Front of a benchtop gel darkroom, wired on the bench before it is fitted. x is from the centre line, to the right seen from the front; heights are above the bench, mm.

- Cabinet front: 400 wide, heights 10 to 645. It has 6 mm holes for M4 at x = ±188 (100, 250, 400, 590), ±90 (24, 452) and ±70 (635.5).
- A UV table, 352.4 wide over the nuts on its slide brackets, must pass through the panel. The cabinet's lips leave 360 between them, from 35 to 441.
- The door's foam, 12 wide, presses on the panel from x = ±180 and heights 33 and 442 outward.
- M19 buttons: x = 104, 135, 166, height 525. Switch, 14 square: (170, 478). Door magnet, 16 across with M4 stud: (166, 250); it pulls 65 N.
- Earth stud: (-50, 490).
- 100 N rearward on the top edge bends nothing permanently. Height limit 750.
- 300 a year.

The panel is a flat 2 mm sheet of HC260LA steel, laser-cut and powder-coated. Fourteen pressed-in studs hold it, with heads flush in the face, because the door's foam runs over some of them and must seal there.

Its opening is 356 x 405 mm. That passes the table with 1.8 mm a side, covers the side lips by 2 mm, and leaves the foam a full landing. The magnet's place falls inside the opening, so a lug 40 mm high reaches 24 mm in from the edge. At 65 N x 12 mm it bends with about 30 MPa.

The top rises in a shallow arch, from 722 mm at the sides to 735. A 100 N push there acts 93 mm above the roof's flat rim. Spread over some 186 mm of width, that is 9,300/(186 x 2²/6) = 75 MPa. In 1.5 mm sheet it would be 133, near the yield of soft steel.

At a corner, 80 mm above the rim, the push spreads to one side only: 8,000/(80 x 2²/6) = 150 MPa. DC01 may yield from 140, so there it would miss the need by 10 MPa and could stay bent. HC260LA holds to at least 240, and is still soft enough for the pressed-in studs. In 1.5 mm sheet even this steel could yield, at 8,000/(80 x 1.5²/6) = 267 MPa.

Holes for buttons and switch are 0.4 mm over size, half of which the coating takes.

The part in build123d (millimetres):

```python
"""Front panel. In the finished part x is as in the brief, y is the height above the bench, and z = 0 is the back face.
The places listed first are the cabinet's: their x runs the other way, to the right seen from the rear, and their z is the height."""

from build123d import *

WIDTH, HEIGHT, FOOT = 400, 635, 10
DEPTH = 380
SHEET, THIN, THICK = 1.5, 1, 2  # every bend has an inside radius of one thickness
FIT, COAT = 0.4, 0.1  # play a side where one folded pan goes over another, and the room that powder takes on a face
TOP, MID, SIDE_X = FOOT + HEIGHT, DEPTH / 2, WIDTH / 2
LENS_Y = MID
CEILING_Z = 466
HATCH, HATCH_Y, HATCH_LAP = (276, 262), 222, 17
ARCH_SIDE, ARCH_TOP, ARCH_CORNER = 722, 735, 3
OPENING_W, OPENING_Z, OPENING_CORNER = 356, (35, 440), 3
BUTTON_PITCH, BUTTON_HOLE = 31, 19.4
BUTTON_X = -135
BUTTON_Z = 525
CLEAR_M4 = 4.5
PANEL_PLAY = 0.4
SEAM_Z = 448
PORT_X = 176
PORT_Z = 568
PORT_SCREWS = 109
SERVICE_LABEL_Z = 565
DOOR_W = WIDTH
DOOR_T = 20
FACE_Y, DOOR_GAP = DEPTH + THICK, 4.5
LINER_Y = FACE_Y + DOOR_GAP
HINGE_Z = (70, 238, 406)
HINGE_SCREWS = 25
LEAF_T = 4
HINGE_X, HINGE_Y = SIDE_X + LEAF_T, FACE_Y + DOOR_GAP / 2
CATCH_X = -166
CATCH_Z = 250
SWITCH_X = -170
SWITCH_Z = 478
SWITCH_BODY = 14
PIN_HOLE = 4.5
TABLE_W, TABLE_D, TABLE_H, TABLE_Z = 320, 280, 104, 42
PAN_Z = TABLE_Z + 58
PAN_H = 30
PAN_STANDOFF = 4
TUBES = 6
TUBE_PITCH = 36
RIDGE_TAB_X = 80
BALLAST = (110, 30, 22)
THERMOSTAT_SCREWS = 24
TABLE_INLET_X = -100
CLIP_X, CLIP_Z, CLIP_SLANT = 0, TABLE_Z + 38, 30
SLIDE_T = 12.7
SLIDE_Z = TABLE_Z + 20
RAIL_X = TABLE_W / 2 + SLIDE_T + SHEET
PLATE_T = 16
HEAD_COUNTERBORE = (9, 5.4)
HEAD_Z = TOP + PLATE_T
PCB_T = 1.6
BOARD_STANDOFF = 16
BOARD_Y = 2
BOARD_Z = 474
BOARD_HOLES = [(8, 5), (50, 5), (8, 54), (8, 124), (50, 124), (50, 80)]
BAR_Z = 340
BAR_STANDOFF = 6
BAR_HOLES = (-100, 0, 100)
UP, DOWN, RIGHT, LEFT, FRONT, REAR = (0, 0, 1), (0, 0, -1), (1, 0, 0), (-1, 0, 0), (0, 1, 0), (0, -1, 0)
BOTH = (1, -1)
CUT = Mode.SUBTRACT


def at(x, y, z, normal=UP, along=None):
    """A place whose z axis is normal and whose x axis is along."""
    return Plane((x, y, z), x_dir=along or (FRONT if normal[0] else RIGHT), z_dir=normal).location


def behind(seats, grip):
    """The far side of a joint, where its nut sits."""
    return [seat * Pos(0, 0, -grip) * Rot(180, 0, 0) for seat in seats]


COVER = at(0, HATCH_Y, CEILING_Z - SHEET, DOWN)
FRONT_PANEL = at(0, DEPTH, 0, FRONT, LEFT)
GLASS_Z = TABLE_Z + TABLE_H
SLIDES = [at(s * TABLE_W / 2, MID, SLIDE_Z, (s, 0, 0)) for s in BOTH]
TUBE_Y = [LENS_Y + (i - (TUBES - 1) / 2) * TUBE_PITCH for i in range(TUBES)]
RIDGES = [at(0, y + TUBE_PITCH / 2, PAN_Z + THIN) for y in TUBE_Y[:-1]]
BALLASTS = [at(0, y + TUBE_PITCH / 2, PAN_Z, DOWN, LEFT) for y in TUBE_Y[::2]]
TABLE_REAR = LENS_Y - TABLE_D / 2
THERMOSTAT = at(0, LENS_Y + TUBE_PITCH, PAN_Z, DOWN)
CORD_CLIP = at(CLIP_X, TABLE_REAR, CLIP_Z, REAR) * Rot(0, 0, CLIP_SLANT)
BUTTONS = [at(BUTTON_X + i * BUTTON_PITCH, FACE_Y, BUTTON_Z, FRONT) for i in (1, 0, -1)]  # white light, override, UV
SWITCH, CATCH = at(SWITCH_X, FACE_Y, SWITCH_Z, FRONT), at(CATCH_X, FACE_Y, CATCH_Z, FRONT)
CONTROL = at(SIDE_X - BOARD_STANDOFF, BOARD_Y, BOARD_Z, LEFT)
BARS = [at(s * (SIDE_X - BAR_STANDOFF), LENS_Y, BAR_Z, (-s, 0, 0), (0, 0, s)) for s in BOTH]
ROOF_SEATS = [at(x, -SHEET, TOP - 9.5, REAR) for x in (-165, 0)]
CEILING_SEATS = [at(s * 121, -SHEET, SEAM_Z + 6.5, REAR) for s in BOTH]
INLET_SEATS = [at(-135, -SHEET, 560, REAR)]
PORT_SEATS = [at(PORT_X, -SHEET, PORT_Z + s * PORT_SCREWS / 2, REAR) for s in BOTH]
FOOT_SEATS = [at(s * (SIDE_X - 13), y, FOOT - 4, DOWN) for s in BOTH for y in (25, DEPTH - 20)]
RAIL_STUDS = [at(s * (RAIL_X - 24), y, FOOT) for s in BOTH for y in (30, DEPTH - 30)]
COVER_SEATS = [COVER * seat * Pos(0, 0, THIN) for seat in GridLocations(HATCH[0] + HATCH_LAP, HATCH[1] / 2 - 6, 2, 3)]
OUTER_SEATS = [slide * Pos(x, 0, SLIDE_T - 1.5) * Rot(180, 0, 0) for slide in SLIDES for x in (-155, 155)]
INNER_SEATS = [slide * Pos(x, 0, 1.5) for slide in SLIDES for x in (-100, 100)]
PAN_SEATS = [at(s * TABLE_W / 2, LENS_Y + k * 2 * TUBE_PITCH, PAN_Z + PAN_H / 2, (s, 0, 0)) for s in BOTH for k in BOTH]
FRAME_SEATS = [at(s * (TABLE_W / 2 + FIT + THIN), LENS_Y + k * 50, GLASS_Z - 10, (s, 0, 0)) for s in BOTH for k in BOTH]
RIDGE_SEATS = [ridge * Pos(s * RIDGE_TAB_X, s * TUBE_PITCH / 2, THIN) for ridge in RIDGES for s in BOTH]
BALLAST_SEATS = [ballast * Pos(s * (BALLAST[0] / 2 + 5), 0, 2) for ballast in BALLASTS for s in BOTH]
THERMOSTAT_SEATS, CLIP_SEATS = [THERMOSTAT * Pos(s * THERMOSTAT_SCREWS / 2, 0, THIN) for s in BOTH], [CORD_CLIP * Pos(0, 0, SHEET)]
JAMB_SEATS, LEAF_SEATS = ([at(HINGE_X, HINGE_Y + way * HINGE_SCREWS / 2, z + s * HINGE_SCREWS / 2, RIGHT) for z in HINGE_Z for s in BOTH]
                          for way in (-1, 1))
LINER_SEATS = [at(-DOOR_W / 2, LINER_Y + DOOR_T / 2, z, LEFT) for z in HINGE_Z]
HEAD_SEATS = [at(x, y, HEAD_Z - HEAD_COUNTERBORE[1]) for x, y in ((-108, 102), (-108, 220), (48, 170), (48, 220))]
BOARD_SEATS = [CONTROL * Pos(u, -v, PCB_T) for u, v in BOARD_HOLES]
BAR_SEATS = [bar * Pos(0, y, PCB_T) for bar in BARS for y in BAR_HOLES]
JAMB_STUDS = [at(s * (SIDE_X - 12), FACE_Y, z, REAR) for s in BOTH for z in (100, 250, 400, 590)]
ARCH_STUDS, LINTEL_STUDS, SILL_STUDS = ([at(s * x, FACE_Y, z, REAR) for s in BOTH] for x, z in ((70, TOP - 9.5), (90, CEILING_Z - 14), (90, FOOT + 14)))
FRONT_STUDS = JAMB_STUDS + ARCH_STUDS + LINTEL_STUDS + SILL_STUDS
BONDS = {**{f"to {name}": (at(x, y, CEILING_Z - SHEET), SHEET)
            for name, x, y in (("inlet", -105, 30), ("table", 50, 30), ("panel", -40, 30), ("front", 170, 310))},
         "to door": (at(SIDE_X, 335, 390, LEFT), SHEET), "door": (at(150, LINER_Y + SHEET, 280, REAR, UP), SHEET),
         "panel": (at(0, -SHEET, SERVICE_LABEL_Z, FRONT, LEFT), SHEET), "front": (at(50, FACE_Y, 490, REAR), THICK),
         "table": (at(TABLE_INLET_X - 25, LENS_Y - 2 * TUBE_PITCH + 22, TABLE_Z), SHEET), "pan": (at(-110, LENS_Y - TUBE_PITCH, PAN_Z + THIN, DOWN), THIN)}
EARTH_STUDS = {name: stud for name, (stud, t) in BONDS.items()}
CEILING_BONDS = list(BONDS)[:4]
CLINCH_HOLE = {"Clinch nut M4": 5.4, "Clinch nut M3": 4.2, "Stud": 4, "Earth stud": 4, "Board standoff": 4.2, "Bar standoff": 4.2,
               "Pan standoff": 7.1, "Door pin": PIN_HOLE}
BAR_FEET = [seat * Pos(0, 0, -PCB_T - BAR_STANDOFF) for seat in BAR_SEATS]
PRESSED = {
    "Right side-1": {"Earth stud": [EARTH_STUDS["to door"]], "Bar standoff": BAR_FEET[:3],
                     "Board standoff": [seat * Pos(0, 0, -PCB_T - BOARD_STANDOFF) for seat in BOARD_SEATS]},
    "Left side-1": {"Bar standoff": BAR_FEET[3:]},
    "Floor-1": {"Clinch nut M4": behind(FOOT_SEATS, 4 + SHEET), "Stud": RAIL_STUDS},
    "Roof-1": {"Clinch nut M4": behind(ROOF_SEATS, 2 * SHEET) + behind(HEAD_SEATS, PLATE_T - HEAD_COUNTERBORE[1] + SHEET)},
    "Service panel-1": {"Earth stud": [EARTH_STUDS["panel"]]},
    "Ceiling-1": {"Clinch nut M4": behind(CEILING_SEATS, 2 * SHEET) + behind(COVER_SEATS, THIN + SHEET),
                  "Earth stud": [EARTH_STUDS[name] for name in CEILING_BONDS]},
    "Inlet plate-1": {"Clinch nut M4": behind(INLET_SEATS, 2 * SHEET)},
    "Connector plate-1": {"Clinch nut M3": behind(PORT_SEATS, 2 * SHEET)},
    "Front panel-1": {"Stud": FRONT_STUDS, "Earth stud": [EARTH_STUDS["front"]]},
    "Door liner-1": {"Clinch nut M4": behind(LEAF_SEATS, LEAF_T + THIN + FIT + SHEET) + behind(LINER_SEATS, THIN + FIT + SHEET),
                     "Earth stud": [EARTH_STUDS["door"]], "Door pin": [at(SWITCH_X, LINER_Y + SHEET, SWITCH_Z, REAR)]},
    "Slide bracket-1": {"Clinch nut M4": behind(OUTER_SEATS[:2], 1.5 + SHEET)},
    "Slide bracket-2": {"Clinch nut M4": behind(OUTER_SEATS[2:], 1.5 + SHEET)},
    "Table housing-1": {"Clinch nut M4": behind(INNER_SEATS, 1.5 + SHEET) + behind(FRAME_SEATS, THIN + FIT + SHEET) + behind(CLIP_SEATS, 2 * SHEET),
                        "Earth stud": [EARTH_STUDS["table"]]},
    "Lamp pan-1": {"Pan standoff": [seat * Pos(0, 0, -SHEET - COAT - PAN_STANDOFF) for seat in PAN_SEATS], "Earth stud": [EARTH_STUDS["pan"]],
                   "Clinch nut M3": behind(RIDGE_SEATS + THERMOSTAT_SEATS, 2 * THIN) + behind(BALLAST_SEATS, 2 + THIN)}}


def holes(home, places, d, reach=6):
    """Round holes through the piece that stands at home."""
    with Locations(*[home.inverse() * place for place in places]):
        Cylinder(d / 2, 2 * reach, mode=CUT)


def cutouts(home, places, w, h):
    with Locations(*[home.inverse() * place for place in places]):
        Box(w, h, 8, mode=CUT)


def clinch_holes(home, sheet):
    for fastener, places in PRESSED[sheet].items():
        holes(home, places, CLINCH_HOLE[fastener], 2)


with BuildPart() as panel:
    with BuildSketch() as outline:
        with BuildLine():
            Polyline((-SIDE_X, ARCH_SIDE), (-SIDE_X, FOOT), (SIDE_X, FOOT), (SIDE_X, ARCH_SIDE))
            ThreePointArc((SIDE_X, ARCH_SIDE), (0, ARCH_TOP), (-SIDE_X, ARCH_SIDE))
        make_face()
        fillet(outline.vertices(), ARCH_CORNER)
        with Locations((0, sum(OPENING_Z) / 2)):
            RectangleRounded(OPENING_W, OPENING_Z[1] - OPENING_Z[0], OPENING_CORNER, mode=CUT)
        with Locations((-CATCH_X + 6, CATCH_Z)):
            RectangleRounded(36, 40, 8)  # lug for the magnet
    extrude(amount=THICK)  # HC260LA: DC01 could stay bent after a push at a top corner
    holes(FRONT_PANEL, BUTTONS, BUTTON_HOLE)
    holes(FRONT_PANEL, [CATCH], CLEAR_M4)
    cutouts(FRONT_PANEL, [SWITCH], SWITCH_BODY + PANEL_PLAY, SWITCH_BODY + PANEL_PLAY)
    clinch_holes(FRONT_PANEL, "Front panel-1")

result = panel.part
```
